This piece holds a strip of eight flat-bottomed wells (9 mm pitch, 8.3 across, 11 high, floors 1 mm thick) under a pipetting tip. Datum: rear left corner of its nest, at the nest's floor; x to the right, y to the front.

The nest is 113 × 81 and 4 deep, and springs push the piece into the datum corner. The tip comes down upright on the line y = 51. Its end works about 6 above the floor. The strip's middle belongs at x = 58.5.

Two block magnets, 10 × 10 × 5 with poles on the broad faces, must hold beads in either end well. While one well is held, the other should be 9 mm or more from its magnet. The tip can push the strip along x with under 0.5 N. The tip's height is set at x = 3 on the same line, so give it a reference there. Little liquid may stay behind. Wiped with alcohol; 800 a year.

The strip has to slide, so I choose acetal: slippery, proof against alcohol and easy to mill at this number. The block is 112.5 × 80.5 × 12.3, which leaves 0.5 mm in the nest for the springs to take up.

The strip's slot is 8.6 wide and leans 10 degrees to the front. Liquid gathers at each well's front edge, and the slot is placed so that the tip lands in front of the well's middle. Its floor is 5 above the nest, which puts the wells' floors near 6.

The magnets stand 86 apart between centres, so their facing poles are 81 apart. The outer wells span 71.3, which leaves 9.7 mm of slide. They are pressed in from below, under a 1.5 mm roof, with 0.04 mm of grip on each face.

At the front left a shelf is sunk 6 mm, to z = 6.3, close to the wells' floors. A shallow notch marks the tip's line on it and ends at x = 1.5. It is 1 mm wide, the same as the tip's end, so if it ran on under the tip, to x = 5.5 say, it would give no sure height: at x = 3 the tip might stand on the shelf or 0.4 mm lower in the notch. The tip's end reaches from x = 2.5 to 3.5, so it meets plain shelf, with 1 mm to spare for side play in the arm and a tip that isn't quite straight.

CAD program (FreeCAD, mm):

```python
"""Tray.

The origin is the middle of its underside, with x to the right, y to the rear and z up; the brief's datum corner lies at (-56.25, 40.25, 0).
NEST_ALONG, WELL_Y, STRIP_X and STRIP_FLOOR_Y count from the machine's origin, where that corner is at x = -41.5, y = -32.
"""

import math
import FreeCAD as App
import Part
from FreeCAD import Vector

NEST_ALONG = ((-41.5, 71.5), (-113, -32))
WELL_Y = -83  # the line that the tip serves
TRAY_L, TRAY_W, TRAY_T, TRAY_R = 112.5, 80.5, 12.3, 3
SHELF_W, SHELF_L, SHELF_DEEP, SHELF_R, NOTCH_L, NOTCH_W, NOTCH_DEEP = 10, 34.5, 6, 2.2, 1.5, 1, 0.4
STRIP_X, STRIP_LEAN, STRIP_SLOT_L, STRIP_SLOT_W, STRIP_SLOT_DEEP = 17, 10, 82.6, 8.6, 7.3
STRIP_FLOOR_Y = WELL_Y + 1.5  # the tip meets a well's floor near its front edge
MAGNET = (5, 10, 10)
MAGNET_SPAN = 86
MAGNET_SEAT, MAGNET_GRIP, MAGNET_POCKET_R = 10.8, 0.04, 1.6  # pressed in from below


def tan(degrees):
    return math.tan(math.radians(degrees))


TRAY_X, TRAY_Y = NEST_ALONG[0][0] + TRAY_L / 2, NEST_ALONG[1][1] - TRAY_W / 2
STRIP_SEAT = App.Placement(Vector(STRIP_X - TRAY_X, STRIP_FLOOR_Y - TRAY_Y, TRAY_T - STRIP_SLOT_DEEP), App.Rotation(Vector(1, 0, 0), STRIP_LEAN))  # in the tray
MAGNETS = [(STRIP_X - TRAY_X + side * MAGNET_SPAN / 2, STRIP_FLOOR_Y - TRAY_Y - STRIP_SLOT_DEEP / 2 * tan(STRIP_LEAN)) for side in (-1, 1)]


def rounded_box(length, width, height, radius):
    """A box with round upright edges, centred on the origin in x and y, with its underside at z = 0."""
    box = Part.makeBox(length, width, height, Vector(-length / 2, -width / 2, 0))
    return box.makeFillet(radius, [e for e in box.Edges if e.BoundBox.ZLength > height / 2])


def slot(length, width, height):
    """A round-ended slot along x, centred on the origin in x and y, with its underside at z = 0."""
    x, r = (length - width) / 2, width / 2
    outline = Part.Wire([
        Part.LineSegment(Vector(-x, -r, 0), Vector(x, -r, 0)).toShape(),
        Part.Arc(Vector(x, -r, 0), Vector(x + r, 0, 0), Vector(x, r, 0)).toShape(),
        Part.LineSegment(Vector(x, r, 0), Vector(-x, r, 0)).toShape(),
        Part.Arc(Vector(-x, r, 0), Vector(-x - r, 0, 0), Vector(-x, -r, 0)).toShape(),
    ])
    return Part.Face(outline).extrude(Vector(0, 0, height))


def tray_shelf():
    """The calibration shelf, at the front left corner."""
    shelf = rounded_box(2 * SHELF_W, 2 * SHELF_L, SHELF_DEEP, SHELF_R)
    return shelf.translated(Vector(-TRAY_L / 2, -TRAY_W / 2, TRAY_T - SHELF_DEEP))


def magnet_pocket():
    """Its flat sides grip the magnet's poles, and its round corners the magnet's edges."""
    return rounded_box(MAGNET[0] - 2 * MAGNET_GRIP, MAGNET[1] + MAGNET_POCKET_R, MAGNET_SEAT, MAGNET_POCKET_R)


tray = rounded_box(TRAY_L, TRAY_W, TRAY_T, TRAY_R)
tray = tray.cut(tray_shelf())
# the notch marks the tip's line, and ends 1 short of the tip, which is set on plain shelf
notch = slot(2 * NOTCH_L, NOTCH_W, NOTCH_DEEP)
tray = tray.cut(notch.translated(Vector(-TRAY_L / 2, WELL_Y - TRAY_Y, TRAY_T - SHELF_DEEP - NOTCH_DEEP)))
tray = tray.cut(slot(STRIP_SLOT_L, STRIP_SLOT_W, TRAY_T).transformed(STRIP_SEAT.toMatrix()))
for x, y in MAGNETS:
    tray = tray.cut(magnet_pocket().translated(Vector(x, y, 0)))

result = tray.removeSplitter()
Part.show(result)
```
